Mud gets into a carrier's chain case through the upright seam at its front, where a removable rim butts against a fixed back plate. Something has to cover that seam and let the rim come off.

- Across, from the plate's track-side face: plate 0 to 6.35, rim 6.35 to 31.75.
- Down, from the frame rail's underside: the plate's straight front edge runs from 1 to 137. The rim is straight from 1 to 144, then curves away.
- The plate's edge stands 0.6 mm ahead of the rim's front face.
- The rim comes off sideways, away from the plate, then down.
- No load beyond mud and stones thrown by the track.
- Two a vehicle, 4,000 a year.

A flat strip fixed to the plate alone does the job. Because the plate's edge stands proud, the strip clears the rim by 0.6 mm, and the rim slides out from behind it while the strip stays in place.

It is 17 mm wide: 6.35 lands on the plate's edge for welding and 10.65 laps over the rim, so mud has to turn a corner to reach the seam. The 136 mm length matches the plate's straight edge and ends before the rim curves.

The strip is laser-cut from 1.9 mm S235 sheet, which welds to the thicker plate and stands up to stones. The corners have a 1 mm radius, and tumbling takes off the sharp edges before coating.

The model, in OpenSCAD:

```openscad
// Case strip. On the back plate's front edge; it laps over the seam of the chain case.
//
// x runs across from the strip's middle, y rearward from the plate's edge, z up from the ground; the frame rail's underside is at z = 358.

$fn = 96;

SKIN = 1.9;
CASE_STRIP_W = 17;
CASE_STRIP_ZS = [221, 357];

// A rectangle between two pairs of edges, its corners rounded by r.
module panel(a0, a1, b0, b1, r = 0) {
    offset(r = r)
        translate([a0 + r, b0 + r])
            square([a1 - a0 - 2 * r, b1 - b0 - 2 * r]);
}

rotate([90, 0, 0])
    linear_extrude(height = SKIN)
        panel(-CASE_STRIP_W / 2, CASE_STRIP_W / 2, CASE_STRIP_ZS[0], CASE_STRIP_ZS[1], 1);
```
